- Holds four 15 mL conical tubes at 4 to 95 °C. Users remove it for washing with soap or ethanol.
- Tubes: 15.5 mm across above a 22 mm, 30° cone, about 15.9 mm at 45 mm from the tip; caps 22 mm. At least the lowest 40 mm must be surrounded.
- Datum: centre of the underside, which rests on a flat heated plate.
- The plate has M3 threads, 7 mm deep, at (−24.5, 12) and (24.5, −12). They are worked from above with a 2.5 mm key, 58.5 mm long.
- The heat enters over the central 40 x 40 mm.
- Bay: 72.2 x 48.2 mm at its mouth, 46 mm up.
- Lifting tool: a loose M6 screw, on the centre line.
- A tube may be pushed down with 30 N.
- 4,000 a year.

Aluminium spreads heat well, and 6061 bar mills cleanly and anodises against washing. The block is 71 x 47 mm, 0.6 mm clear of the bay on each side, and 46.5 mm high, so its top stands 0.5 mm proud.

The wells are 16.4 mm wide and 45 mm deep, with a cone that follows the tube's. In rows 22 mm apart, 22 mm caps would touch if the wells lined up. Offsetting the rows brings the nearest centres to 24.0 mm, keeps all four centres over the heated square and leaves the two screw corners free.

Counterbores 27 mm deep let M3 x 25 screws reach 5.5 mm into the plate, and the key still stands well above the block. An M6 thread in the middle takes the lifter. A ball mill and a flat drill finish each cone, so no special form tool is needed.

The model, in FreeCAD:

```python
"""Block."""

import FreeCAD as App
import Part
from FreeCAD import Vector
from math import acos, cos, radians, sin, sqrt, tan

BLOCK_W = 71
BLOCK_D = 47
BLOCK_H = 46.5
BLOCK_R = 0.5
EDGE = 0.3
WELL_D, WELL_DEPTH, LEAD_IN = 16.4, 45, 0.5
CONE_L, CONE_ANGLE = 22, 15  # the tube's cone, and its angle a side
BALL_R, TIP_D, POINT = 4, 6.5, 118  # a ball mill and a flat drill end the cone in place of a form drill
WELLS = [(-8, 11), (17.5, 11), (8, -11), (-17.5, -11)]
FIXINGS, FIXING_BORE = [(-24.5, 12), (24.5, -12)], 6.5
FIXING_DEPTH = 27
LIFTER_D, LIFTER_CORE, LIFTER_THREAD, LIFTER_DEPTH = 6, 5, 12, 17  # M6 for the block lifter
M3_CLEAR = 3.4
CONE_TOP = WELL_DEPTH - CONE_L
BALL_DEPTH = CONE_TOP + (WELL_D / 2 - BALL_R / cos(radians(CONE_ANGLE))) / tan(radians(CONE_ANGLE))  # of its centre, where it fills the cone


def drilled(d, depth, point=POINT):
    """A drilled hole from z = 0 down to the depth of its tip."""
    cone = d / 2 / tan(radians(point / 2))
    profile = Part.makePolygon([Vector(0, 0, 0), Vector(0, 0, -depth), Vector(d / 2, 0, cone - depth),
                                Vector(d / 2, 0, 0), Vector(0, 0, 0)])
    return Part.Face(profile).revolve(Vector(0, 0, 0), Vector(0, 0, 1), 360)


def well():
    """From z = 0 down: a straight bore, the tube's cone, and room for its tip."""
    slant = radians(CONE_ANGLE)
    tip = acos(TIP_D / 2 / BALL_R)  # where the flat drill leaves the ball
    middle = (slant + tip) / 2
    ball_start = Vector(BALL_R * cos(slant), 0, -BALL_DEPTH - BALL_R * sin(slant))
    ball_middle = Vector(BALL_R * cos(middle), 0, -BALL_DEPTH - BALL_R * sin(middle))
    ball_end = Vector(TIP_D / 2, 0, -BALL_DEPTH - sqrt(BALL_R**2 - (TIP_D / 2)**2))
    upper = Part.makePolygon([Vector(0, 0, 0), Vector(WELL_D / 2 + LEAD_IN, 0, 0), Vector(WELL_D / 2, 0, -LEAD_IN),
                              Vector(WELL_D / 2, 0, -CONE_TOP), ball_start])
    ball = Part.Arc(ball_start, ball_middle, ball_end).toShape()
    lower = Part.makePolygon([ball_end, Vector(TIP_D / 2, 0, -WELL_DEPTH), Vector(0, 0, -WELL_DEPTH), Vector(0, 0, 0)])
    profile = Part.Wire(upper.Edges + [ball] + lower.Edges)
    return Part.Face(profile).revolve(Vector(0, 0, 0), Vector(0, 0, 1), 360)


block = Part.makeBox(BLOCK_W, BLOCK_D, BLOCK_H, Vector(-BLOCK_W / 2, -BLOCK_D / 2, 0))
block = block.makeFillet(BLOCK_R, [e for e in block.Edges if e.BoundBox.ZLength > 1])
block = block.makeChamfer(EDGE, [e for e in block.Edges if abs(e.CenterOfMass.z - BLOCK_H / 2) > 1])

for x, y in WELLS:
    block = block.cut(well().translated(Vector(x, y, BLOCK_H)))

for x, y in FIXINGS:
    block = block.cut(Part.makeCylinder(M3_CLEAR / 2, BLOCK_H, Vector(x, y, 0)))
    block = block.cut(Part.makeCylinder(FIXING_BORE / 2, FIXING_DEPTH, Vector(x, y, BLOCK_H - FIXING_DEPTH)))

block = block.cut(drilled(LIFTER_CORE, LIFTER_DEPTH).translated(Vector(0, 0, BLOCK_H)))
block = block.cut(Part.makeCylinder(LIFTER_D / 2, LIFTER_THREAD, Vector(0, 0, BLOCK_H - LIFTER_THREAD)))
block = block.cut(Part.makeCone(LIFTER_D / 2, LIFTER_D / 2 + EDGE, EDGE, Vector(0, 0, BLOCK_H - EDGE)))

result = block.removeSplitter()
Part.show(result)
```
